A push on top of the robot's head must change its eyes to the next expression, with 15 N at most, and then spring back. Heights are from the drum's axis (x); y is forward-negative.

- Crown: slot 24.1 (x) × 16.6 (y), underside at 45.8. Top of your part: 65 at most.
- Drum: four ratchet teeth at x 7.5, 3.9 wide, tip radius 10.5, root 4.9. A detent finishes the quarter turn once you have turned it 55°. At rest a tooth's radial driving face stands about 45° up and forward from the axis; the drum's front must turn down. At rest you must not touch the teeth.
- Shelf: at height 22, 11.6 wide, slot 2.4 wide in x from its front edge at y = -4.8 to y = 3.9. It carries the return spring and ends the stroke. Spring: 9.4 outside, 8.2 inside, 32.5 free, 0.27 N/mm.
- Guide ribs: x = ±5, y = ±8.2. The front two end at height 31.

Under a 70 N pull the head's seam (y = 0) may open about 2 mm; the part must still stay in. Make it for 40,000 a year.

PP lets the pawl and its hinge be moulded in one with the block. The mould draws to both sides, so the block is cored from each with level ribs and 1.5 mm walls.

- **Stroke:** the foot rests 14.5 mm above the shelf. That turns the drum an estimated 87°, well past the 55° needed.
- **Pawl:** a stiff I-section strut on a web 1 mm thick and 7 long. Swinging back about 8.5° over a tooth strains the web by 0.5 × 0.148 / 7 = 1.1%, which PP stands. A flat foot 4.2 mm wide bears on the tooth's end and can't slide down its flank. Its tip rests 10.97 mm from the axis, clear of the teeth.
- **Spring:** fitted at 25.45 mm, it pushes with 1.9 N at rest and 5.8 pressed. A stem keeps it straight.
- **Retention:** ledges front and rear set the rest position but reach only 1.1 mm under the crown. Catches at both ends in x reach 1.7 mm, where an opening seam doesn't widen the slot.
- **Finger trap:** above the crown the cored pockets are open at both ends in x and 13 mm wide. With a single level rib halfway up they would be about 6.7 high: a small child's fingertip could enter, and a push would then pinch it against the slot's edge. Two evenly spaced ribs, at z = 308.55 and 313.9, leave gaps of about 4 mm, too low for a 5 mm rod.

The part in build123d (millimetres):

```python
"""Plunger. A block cored from both sides, with stop ledges and catches, a stem for the spring, and a pawl that swings on a thin web.

z is measured from the floor under the robot; the drum's axis lies at z = 255."""

import math
from build123d import *

WALL = 1.5  # of all shells
DRAFT = 1
GAP = 0.3  # between mouldings that move on each other
HEIGHT = 320
CROWN_Z = 302.3
RATCHET_X = 7.5
PLUNGER_W, PLUNGER_D, PLUNGER_WALL, PLUNGER_RIBS = 23.5, 16, 1.5, (313.9, 308.55, 303.2)  # PLUNGER_RIBS: too close together for a child's fingertip
STROKE = 14.5
SHELF_Z = 277
STEM_W = 7.4
STEM_T = 2
SKIRT_T = 2.7
LEDGE_W, LEDGE_PROUD, LEDGE_Z = 6, 1.4, CROWN_Z - WALL - 0.2  # they stop it under the crown
CATCH_PROUD, CATCH_H = 2, 3  # at both ends of each skirt: they stay under the crown when a pull springs the head's seam open
PAWL_TIP, PAWL_W, PAWL_T, PAWL_BOW = (-5.3, 264.6), 8, 4, -8.6  # a stiff strut of I section, bowed round the next tooth
PAWL_FOOT = 4.2  # flat, from its tip outward, so that it bears on the end of a tooth and can't slide down the flank
FLEX_Y, FLEX_L, FLEX_T = -6.4, 7, 1  # the short web on which it swings, in line with its tip
SPRING_L = PLUNGER_RIBS[-1] - PLUNGER_WALL / 2 - SHELF_Z


def outline(corners, inset=0):
    """A closed wire through corners (u, v, radius), drawn in by inset all round."""
    points = [Vector(*c[:2]) for c in corners]
    hand = math.copysign(1, sum(a.cross(b).Z for a, b in zip(points, points[1:] + points[:1])))
    bends = []
    for before, at, after, corner in zip(points[-1:] + points, points, points[1:] + points[:1], corners):
        into, out = (at - before).normalized(), (after - at).normalized()
        turn = math.atan2(into.cross(out).Z, into.dot(out))
        at += Vector(0, 0, hand).cross(into + out).normalized() * (inset / math.cos(turn / 2))
        radius = max(corner[2] - inset * math.copysign(1, turn * hand), 0.3) if corner[2] else 0
        leg = radius * abs(math.tan(turn / 2))
        bends.append((at - into * leg, at + (out - into).normalized() * radius * (1 / math.cos(turn / 2) - 1), at + out * leg))
    edges = []
    for bend, following, corner in zip(bends, bends[1:] + bends[:1], corners):
        if corner[2]:
            edges.append(Edge.make_three_point_arc(*bend))
        edges.append(Edge.make_line(bend[2], following[0]))
    return Wire(edges)


def level(axis, at):
    """The sketch plane square to an axis: (y, z) on x, (x, z) on y, (x, y) on z."""
    return {"x": Plane.YZ.offset(at), "y": Plane.XZ.offset(-at), "z": Plane.XY.offset(at)}[axis]


def drafted(corners, axis, start, end, inset=0, draft=DRAFT):
    """An outline drawn along an axis from start, where it has its size, to end, where the draft has made it smaller."""
    narrowing = abs(end - start) * math.tan(math.radians(draft))
    return Solid.make_loft([level(axis, start) * outline(corners, inset), level(axis, end) * outline(corners, inset + narrowing)], ruled=True)


def frame(u0, u1, v0, v1, radius=0):
    return [(u0, v0, radius), (u1, v0, radius), (u1, v1, radius), (u0, v1, radius)]


half, deep, wall, foot = PLUNGER_W / 2, PLUNGER_D / 2, PLUNGER_WALL, SHELF_Z + STROKE
seat, floors = SHELF_Z + SPRING_L, [HEIGHT - wall / 2, *PLUNGER_RIBS]
(y, z), inner, outer, web = PAWL_TIP, FLEX_Y + FLEX_T / 2, FLEX_Y - FLEX_T / 2, foot - FLEX_L
pawl = [(y, z, 0), (y, z + 1.2, 0), (PAWL_BOW, z + 10, 4), (PAWL_BOW, z + 13.5, 3), (inner, web - 2, 2), (inner, foot - 0.5, 1), (inner + 0.4, foot + 0.5, 0),
        (outer - 0.7, foot + 0.5, 0), (outer, foot - 0.5, 1), (outer, web, 1), (PAWL_BOW - PAWL_T, z + 14.5, 4), (PAWL_BOW - PAWL_T, z + 8.5, 4), (y - PAWL_FOOT, z, 0)]
a, b = PAWL_BOW - 1.3, PAWL_BOW - PAWL_T + 1.3
hollow = [(y - 1.6, z + 1.8, 0.3), (a, z + 9.7, 2), (a, z + 13.8, 2), (a + 0.6, z + 15, 0.3), (a - 0.2, z + 15.5, 0.3), (b, z + 14, 2), (b, z + 8.8, 2), (y - PAWL_FOOT + 0.8, z + 1.8, 0.3)]
with BuildPart() as plunger:
    add(drafted(frame(-deep, deep, foot, HEIGHT, 0.6)[:2] + frame(-deep, deep, foot, HEIGHT, 1.6)[2:], "x", 0, half, draft=0.5))
    add(drafted(frame(-deep - LEDGE_PROUD, deep + LEDGE_PROUD, LEDGE_Z - 2, LEDGE_Z), "x", 0, LEDGE_W / 2, draft=0.5))
    add(drafted(frame(-deep, deep, LEDGE_Z - CATCH_H, LEDGE_Z), "x", 0, half + CATCH_PROUD, draft=0.5))
    for top, bottom in zip(floors, floors[1:]):
        add(drafted(frame(wall - deep, deep - wall, bottom + wall / 2, top - wall / 2, 0.8), "x", wall / 2, half + 1, draft=-0.5), mode=Mode.SUBTRACT)
    add(drafted(frame(SKIRT_T - deep, deep - SKIRT_T, foot - 2, seat, 0.8), "x", 0, half + CATCH_PROUD + 1, draft=-0.5), mode=Mode.SUBTRACT)
    for reach, wide, end in ((STEM_W / 2, STEM_T / 2, foot + GAP), (STEM_T / 2, STEM_W / 2, SHELF_Z - 2.4)):
        add(drafted(frame(-wide, wide, end, seat + 0.5, 0.8), "x", 0, reach))
    mirror(about=Plane.YZ)
    add(drafted(pawl, "x", RATCHET_X - PAWL_W / 2, RATCHET_X + PAWL_W / 2, draft=0.5))
    add([drafted(hollow, "x", RATCHET_X + sign * PAWL_W / 2, RATCHET_X + sign * wall / 2, draft=0.5) for sign in (-1, 1)], mode=Mode.SUBTRACT)

result = plunger.part
```
